Rental customers will break these, so the counter staff must be able to pull out a damaged one and push in a new one by hand. Four carry a 6.7 kg drone, payload included, through a landing at 1 m/s: 3.4 J in all.

Datum: x = 0 at the mouth of the socket, x outward, z = 0 on the ground.
- The socket is 22.4 mm wide and 22.2 deep, and runs from z = 45.1 to 52.5. Windows pass through both its side walls from 17.4 mm in to the blind end.
- The foot should stand at least 45 mm outboard of the mouth.
- A foam float 90 mm in diameter lies above, across the leg, its axis at x = 73, z = 90.

Sand, salt water, -10 to 38 °C. 400 a year.

A landing is an energy load, so the leg should bend, not stand stiff. I make it a bowed spring of printed PA12, built on its side so that the layers follow the bow.

The root is 22 x 7 mm. At 45 MPa it bears 45 x 180 / 59 = 137 N at the middle of the foot. The moment falls toward the ground, so the bow thins to 4.5 mm at the knee and narrows to 15 mm at the foot. This spreads the bending along it. I estimate 1.1 J before it yields, against 0.85 J for each of four legs; a drop test must confirm it. The foot reaches from 51 to 67 mm, and the bow passes the float with about 16 mm to spare.

Two prongs, 17 mm long and 1.8 thick, carry barbs 1 mm proud. They bend by 0.8 mm on the way in, a strain of about 1.2 %. The barbs' backs slope at 55 degrees, so a firm pull frees the leg.

The model, in build123d:

```python
"""Leg. x = 0 is the mouth of the socket, z = 0 the ground. The bow thins and narrows toward the foot, as its moment falls; a firm pull frees its barbs."""

import math
from build123d import *

FLOOR_Z = 54
SOCKET_ROOF = 1.5
LEG_FLAT, LEG_REACH, FOOT, LEG_KNEE, LEG_KNEE_T = 11, 51, (16, 15, 6.5), (41.5, 37), 4.5
LEG_W, LEG_T = 22, 7  # wide and thick at the root, so that sintered nylon bears a landing at 1 m/s with the payload
TENON_LONG, PRONG, BARB, BARB_LONG, BARB_FLANK, LEG_PLAY = 22, (17, 1.8), 1, 4, 55, 0.2
SIDES = (1, -1)

top, lap, half, toe = FLOOR_Z - SOCKET_ROOF - LEG_PLAY, LEG_KNEE_T / math.sqrt(2), LEG_W / 2, LEG_REACH + FOOT[0]
crest = BARB_LONG - TENON_LONG
plan = [(-TENON_LONG, half - 0.3), (crest - 1, half + BARB), (crest, half + BARB), (crest + BARB / math.tan(math.radians(BARB_FLANK)), half), (LEG_FLAT, half), (LEG_REACH, FOOT[1] / 2), (toe, FOOT[1] / 2)]
with BuildPart() as leg:
    with BuildSketch(Plane.XZ):
        with BuildLine():
            Polyline((LEG_FLAT, top - LEG_T), (-TENON_LONG, top - LEG_T), (-TENON_LONG, top), (LEG_FLAT + 1, top))
            ThreePointArc((LEG_FLAT + 1, top), LEG_KNEE, (LEG_REACH + LEG_KNEE_T, FOOT[2]))
            Polyline((LEG_REACH + LEG_KNEE_T, FOOT[2]), (toe, FOOT[2]), (toe, 0), (LEG_REACH, 0))
            ThreePointArc((LEG_REACH, 0), (LEG_KNEE[0] - lap, LEG_KNEE[1] - lap), (LEG_FLAT, top - LEG_T))
        make_face()
    extrude(amount=LEG_W, both=True)
    with BuildSketch():
        Polygon(*[(x, -y) for x, y in plan], *plan[::-1], align=None)
        with Locations(*[(PRONG[0] / 2 - TENON_LONG, s * (half - PRONG[1] - 0.7)) for s in SIDES]):  # frees the two prongs
            Rectangle(PRONG[0], 1.4, mode=Mode.SUBTRACT)
    extrude(amount=FLOOR_Z, mode=Mode.INTERSECT)

result = leg.part
```
